- Carries the bearing housing of a tracked cart's drive sprocket on the end of a frame arm.
- Datum: the sprocket's axis and the track's middle.
- The housing has a 62 mm body that passes through, and a 104 mm flange on the inboard side with four M8 screws on an 82 mm circle, at 45 degrees.
- The arm is a 40 mm square tube. Its centre line runs 33 mm below the axis, its end is 43 mm short of the axis, and its inboard face lies 60 mm inboard of the track's middle.
- A 6 mm gusset closes the arm's end and rises to 27 mm above the axis.
- At peak torque the belt pulls 840 N at the track's middle, and the chain 830 N, 144 mm inboard of it.
- Nothing may reach 80 mm below the axis.
- The belt is 180 mm wide and runs over the plate and round its front, its inner face 61 mm from the axis.
- Mud, rain; 100 a year.

The plate lies flat on the arm's inboard face and reaches past its end, so the housing sits beside the arm's line and its screws stay accessible.

The outline is a 110 mm disc round the housing with a 28 mm high tail. The disc stays 6 mm inside the belt. The tail reaches 105 mm back from the axis and overlaps the arm by 62 mm, which gives a long weld. It lies on the arm's centre line, 33 mm below the axis.

The plate is 10 mm of S235. The chain pulls 79 mm inboard of its middle and the belt 65 mm outboard. At worst the two moments add: 830 N x 79 mm + 840 N x 65 mm = 120 N m. The weakest section runs through the two screw holes next to the arm, where 55 mm of plate is left. That gives 120 N m / 0.92 cm³ = 131 MPa, which S235 carries. The 10 mm also gives the M8 screws 10 mm of thread.

The bore is 62.3 mm, a close pilot for the housing. Laser cutting leaves the plate flat, and drilling and tapping wait until after welding, so that heat can't shift the threads.

CAD program (build123d, mm):

```python
"""Hub plate. The origin lies on the sprocket's axis in one face of the plate, not at the track's middle, which is 60 mm
outboard of the plate's nearer face. Y is up, and the arm lies toward -X."""

from math import cos, pi, radians, sin
from build123d import *

TRACK_PITCH = 50.5
BELT_T, LUG_H = 7, 16
WHEEL_D = 130
WHEEL_Z = LUG_H + BELT_T + WHEEL_D / 2
AXLE_D = 24
TUBE = 40
LOWER_Z = WHEEL_Z + AXLE_D / 2 + TUBE / 2
UPPER_Z = LOWER_Z + 2 * TUBE
SLIDER = 34
IDLER = (-400, UPPER_Z + SLIDER / 2 + AXLE_D / 2)
SPROCKET_TEETH = 8
SPROCKET_R = SPROCKET_TEETH * TRACK_PITCH / (2 * pi)
ROOT_R = SPROCKET_R - BELT_T / 2
SPROCKET = (432, IDLER[1] + WHEEL_D / 2 - ROOT_R)
PILOT_PLAY = 0.3
HOUSING_D = 62
HOUSING_PCD = 82
HOUSING_BOLTS = 4
HOUSING_BOLT = 8
HUB_PLATE_R, HUB_PLATE_T, HUB_PLATE_TAIL, HUB_PLATE_TAIL_H = 55, 10, 105, 28


def polar(r, angle, centre=(0, 0)):
    return centre[0] + r * cos(radians(angle)), centre[1] + r * sin(radians(angle))


def circle_of(d, count, first=0):
    return [polar(d / 2, first + 360 * k / count) for k in range(count)]


drop, r = SPROCKET[1] - UPPER_Z, HUB_PLATE_R
with BuildPart() as plate:
    with BuildSketch() as outline:
        Circle(r)
        with Locations((0, -drop)):
            Rectangle(HUB_PLATE_TAIL, HUB_PLATE_TAIL_H, align=(Align.MAX, Align.CENTER))
        fillet([v for v in outline.vertices() if v.X < -r / 2 and v.Y < 0], 6)
        Circle((HOUSING_D + PILOT_PLAY) / 2, mode=Mode.SUBTRACT)
        with Locations(circle_of(HOUSING_PCD, HOUSING_BOLTS, 45)):
            Circle(HOUSING_BOLT / 2, mode=Mode.SUBTRACT)
    extrude(amount=HUB_PLATE_T)

result = plate.part
```
